- Upper half of a clamp that holds an arm tube in its saddle.
- Tube: aluminium, 31.75 mm outside, 0.9 mm wall. Its axis is the datum.
- Saddle: 23 mm long and 48 mm wide, its top face 0.5 mm below the axis. It has four M5 threads, 9.5 mm deep, at 6 mm either side of mid-length and 19.75 mm either side of the axis.
- Must stop the tube turning under 38 N m, without crushing it.
- Users undo it with a hex key from above.
- 200 a year, for indoor use.

Twist decides the clamp force. Four M5 at 2 N m pull about 2 kN each, and 0.15 × 8,000 × π × 0.0159 gives 60 N m against the 38 asked. That is gentle enough for a thin tube.

The cap is milled from 6061-T6 and anodised black. It matches the saddle's 23 × 48 mm and stops 0.5 mm above the tube's axis. The 1 mm gap between the halves makes the screws squeeze the tube and not the faces.

It rises 18 mm above the axis, which leaves 2.1 mm over the tube. The upper corners are cut back by 10 mm at 45°. The screw heads sit 7.5 mm above the axis in 9 mm counterbores that open through these flanks, so an M5×16 gets 8 mm of thread. A 0.6 mm chamfer at the mouth keeps the edge off the tube.

The part in OpenSCAD (millimetres):

```openscad
// Clamp cap.

$fn = 96;
eps = 0.01;

TUBE_D = 31.75;
TUBE_START = 12.5;
CLAMP_L = 23;
CLAMP_W = 48;
CLAMP_GAP = 1;
CAP_H = 18;
CAP_EDGE = 10;
CAP_SEAT = 7.5;
CLAMP_END = TUBE_START + CLAMP_L;
CLAMP_BOLTS = [for (x = [-6, 6], y = [-19.75, 19.75]) [TUBE_START + CLAMP_L / 2 + x, y]];
M5_FREE = 5.5;
M5_HEAD = 9;
CLAMP_MOUTH = 0.6;

// The tube's bore along z, with the chamfer where the tube enters its clamp.
module bore() {
    r = TUBE_D / 2;
    rotate_extrude()
        polygon([
            [0, TUBE_START - eps],
            [r, TUBE_START - eps],
            [r, CLAMP_END - CLAMP_MOUTH],
            [r + CLAMP_MOUTH + eps, CLAMP_END + eps],
            [0, CLAMP_END + eps]
        ]);
}

module cap_section() {
    w = CLAMP_W / 2;
    low = CLAMP_GAP / 2;
    polygon([
        [-w, low], [w, low],
        [w, CAP_H - CAP_EDGE], [w - CAP_EDGE, CAP_H],
        [CAP_EDGE - w, CAP_H], [-w, CAP_H - CAP_EDGE]
    ]);
}

module bolt_hole() {
    cylinder(d = M5_FREE, h = CAP_H + eps);
    translate([0, 0, CAP_SEAT])
        cylinder(d = M5_HEAD, h = CAP_H - CAP_SEAT + eps);
}

// The tube's axis is x.
module cap() {
    difference() {
        translate([TUBE_START, 0, 0])
            rotate([90, 0, 90])
                linear_extrude(CLAMP_L)
                    cap_section();
        rotate([0, 90, 0])
            bore();
        for (p = CLAMP_BOLTS)
            translate(p)
                bolt_hole();
    }
}

cap();
```
